A pond skimmer rides on three sealed floats, and this cap is the visible top of each, welded ultrasonically to a shell below and lying in full sun (60,000 a year). From the seam plane at z = 0, with x outward from the skimmer's axis, the shell's outline is a shield with its tip at x = 167 mm, 79 mm wide at x = 112, closed by an inner arc of 80 mm radius about that axis; its nose is rounded at 32 mm and its flanks at 120 mm, with tangent shoulders between them, and its two inner corners at 3.5 mm; its tongue stands 1.2 mm inside that outline and 1.6 mm high, its outer face leaning in by 4°, and by 11° along the inner arc, with a weld ridge 0.6 mm wide and 0.4 mm high on top. The cap may rise 32 mm above the seam, must add at least 0.1 l of reserve buoyancy, may be lifted by hand with 45 N, and on one float takes a 45 × 30 mm label.

Sun and a welded joint to the shell call for ASA, injection moulded with 2.4 mm walls. The top reaches 26 mm, which gives about 0.12 l above the seam.

It is a shallow dome, arched at 120 mm radius along the float and cambered at 300 mm to each side of a faint ridge, so rain runs off. The camber is slight enough for a film label to lie on it. The sides lean 4°, which frees the part from the mould.

The lower edge has a step 1 mm inside the outline. It passes over the shell's tongue with 0.2 mm to spare, centres the cap, and hides the melt from outside. The edge starts 0.4 mm above the seam plane, so the ridge can melt down fully by the time the outer walls touch.

The ridge runs for about 280 mm: 45 N over 280 × 0.6 mm is 0.3 MPa on average, and more at the tip. Tightness matters more than strength here, so each welded float is leak-tested.

CAD program (build123d, mm):

```python
"""Float cap."""

import functools
import math
from build123d import *

WALL = 2.4
DRAFT = 1


def lean(depth, angle=DRAFT):
    """How far a drafted face moves in over that depth."""
    return depth * math.tan(math.radians(angle))


FLOAT_TIP, FLOAT_WAIST, FLOAT_HALF = 167, 112, 39.5
NOSE_R, FLANK_R, CORNER_R = 32, 120, 3.5
CRESCENT_R, CRESCENT_SLOPE = 80, 11
CAP_H, CAP_DRAFT, CAP_EDGE_R = 26, 4, 0.8
DOME_X, DOME_R, CAMBER_R, RIDGE_SLOPE = 119, 120, 300, 5  # arched along the ridge, and cambered to each side of it
TONGUE_H, TONGUE_INSET, SEAM_GAP = 1.6, 1.2, 0.4
UP = (Align.CENTER, Align.CENTER, Align.MIN)


def polar(radius, angle):
    return radius * math.cos(math.radians(angle)), radius * math.sin(math.radians(angle))


def float_plan(inset):
    """The shield: a round nose, and a shoulder and a flank on each side, all tangent."""
    nose_x = FLOAT_TIP - NOSE_R
    shoulder_r = ((nose_x - FLOAT_WAIST) ** 2 + FLOAT_HALF ** 2 - NOSE_R ** 2) / (2 * (FLOAT_HALF - NOSE_R))
    x, y = polar(NOSE_R - inset, math.degrees(math.atan2(shoulder_r - FLOAT_HALF, nose_x - FLOAT_WAIST)))
    back, side = polar(FLANK_R - inset, 112)
    nose, waist, heel = Vector(nose_x + x, y), Vector(FLOAT_WAIST, FLOAT_HALF - inset), Vector(FLOAT_WAIST + back, FLOAT_HALF - FLANK_R + side)
    with BuildSketch() as sketch:
        with BuildLine():
            ThreePointArc((nose.X, -nose.Y), (FLOAT_TIP - inset, 0), nose)
            for s in (1, -1):
                RadiusArc((nose.X, s * nose.Y), (waist.X, s * waist.Y), -s * (shoulder_r - inset))
                RadiusArc((waist.X, s * waist.Y), (heel.X, s * heel.Y), -s * (FLANK_R - inset))
            Line(heel, (heel.X, -heel.Y))
        make_face()
    return sketch.sketch


def float_block(inset, height, side_draft, crescent_draft, bilge=0):
    """The shield drawn up from the seam, its inner end hollowed round the skimmer's axis."""
    with BuildPart() as block:
        extrude(float_plan(inset), height, dir=(0, 0, 1), taper=side_draft)
        if bilge:
            fillet([e for e in block.faces().sort_by(Axis.Z)[-1].edges() if e.geom_type != GeomType.LINE], bilge)
        Cone(CRESCENT_R + inset, CRESCENT_R + inset + lean(height + 1, crescent_draft), height + 1, align=UP, mode=Mode.SUBTRACT)
        crescent = min(block.faces(), key=lambda face: math.hypot(face.center().X, face.center().Y))
        fillet([e for e in crescent.edges() if e.bounding_box().size.Z > 0.5], CORNER_R - inset)
    return block.part


@functools.cache
def dome(inset):
    """All that lies under a float's top."""
    ridge, side = DOME_R - inset, FLOAT_HALF + 5
    with BuildPart() as roof:
        with BuildSketch(Plane(origin=(DOME_X, 0, CAP_H - DOME_R), x_dir=(0, 1, 0), z_dir=(-1, 0, 0))):
            with BuildLine():
                camber = JernArc((0, ridge), polar(1, -RIDGE_SLOPE), CAMBER_R, -math.degrees(side / CAMBER_R))
                Polyline(camber @ 1, ((camber @ 1).X, 0), (0, 0))
                mirror(about=Plane.YZ)
            make_face()
        revolve(axis=Axis((DOME_X, 0, CAP_H - DOME_R), (0, 1, 0)))
    return roof.part


@functools.cache
def make_float_cap():
    with BuildPart() as room:
        add(float_block(WALL, CAP_H, CAP_DRAFT, CRESCENT_SLOPE))
        add(dome(WALL), mode=Mode.INTERSECT)
    with BuildPart() as cap:
        add(float_block(0, CAP_H + 1, CAP_DRAFT, CRESCENT_SLOPE))
        add(dome(0), mode=Mode.INTERSECT)
        halves = cap.faces().sort_by(Axis.Z)[-2:]
        fillet([e for half in halves for e in half.edges() if abs(e.center().Y) > 0.1], CAP_EDGE_R)
        add(room.part, mode=Mode.SUBTRACT)
        # Step joint for the ultrasonic weld
        add(float_block(TONGUE_INSET - 0.2, TONGUE_H + SEAM_GAP, CAP_DRAFT, CRESCENT_SLOPE), mode=Mode.SUBTRACT)
        split(bisect_by=Plane.XY.offset(SEAM_GAP))
    return cap.part


result = make_float_cap()
```
